A drawn, anodised aluminium rod, hexagonal and 41 mm across flats (h11), slides out of a leg at up to 400 mm/s. Guide it, and keep it from turning against 7 N m of screw torque, with about 400 N of side load. The aluminium nose around it has a 54 mm bore, 27 mm deep, below a 74.4 mm counterbore that is 8 mm deep; a felt wiper needs the top 2 mm of that. A 4 mm pin stands 5 mm out of the counterbore's floor, 32.5 mm off the axis, and must face the middle of one of the rod's flats. Indoor use, warm running, 360 a year.

The rod's own flats can stop the rotation if the bush is a hexagon too. I turn it from acetal rod, which slides well on anodised aluminium, and broach the hole.

The hole is 41.35 mm across flats. The rod's tolerance adds to that play, while the press fit, the anodising and warm acetal take some back. The body is 54.08 mm, a light press in the nose, and 26 mm long, so it stops 1 mm short of the bore's end. At the hexagon's corners 3.2 mm of wall remains.

A press fit in plastic relaxes, so I don't trust it with the torque. A 74 mm flange, 6 mm thick, reaches out to the pin. There 7 N m makes 215 N, or 11 MPa on the acetal. The flange also leaves the wiper its 2 mm.

CAD program (CadQuery, mm):

```python
"""Rod bush."""

import math
import cadquery as cq

NOSE_AT = 538
PLATE_AT = 576
ROD_FLATS = 41
BUSH_D, BUSH_FLANGE_D, BUSH_FLANGE_T, BUSH_PIN_R, NOSE_LIP = 54, 74, 6, 32.5, 3
WIPER_ROOM = 2
NOSE_L = PLATE_AT - NOSE_AT
BUSH_SEAT = NOSE_L - BUSH_FLANGE_T - WIPER_ROOM
BUSH_L = BUSH_SEAT - NOSE_LIP - 1 + BUSH_FLANGE_T
BUSH_FLATS = ROD_FLATS + 0.35  # on drawn hexagon, h11, anodised; with room for the press fit to close it, and for warm acetal

edge = 0.5
body_r = (BUSH_D + 0.08) / 2
flange_r = BUSH_FLANGE_D / 2
bore_r = ROD_FLATS / 2
flange_z = BUSH_L - BUSH_FLANGE_T

# The half section, to revolve about z. Edges that stand proud are chamfered.
half = [
    (body_r - edge, 0),
    (body_r, edge),
    (body_r, flange_z),
    (flange_r - edge, flange_z),
    (flange_r, flange_z + edge),
    (flange_r, BUSH_L - edge),
    (flange_r - edge, BUSH_L),
    (bore_r + edge, BUSH_L),
    (bore_r, BUSH_L - edge),
    (bore_r, edge),
    (bore_r + edge, 0),
]

bush = cq.Workplane("XZ").polyline(half).close().revolve(360, (0, 0, 0), (0, 1, 0))
hexagon = cq.Workplane("XY").polygon(6, BUSH_FLATS / math.cos(math.radians(30))).extrude(NOSE_L)
pin_hole = cq.Workplane("XY").center(0, BUSH_PIN_R).circle(2.05).extrude(NOSE_L)

result = bush.cut(hexagon).cut(pin_hole)
```
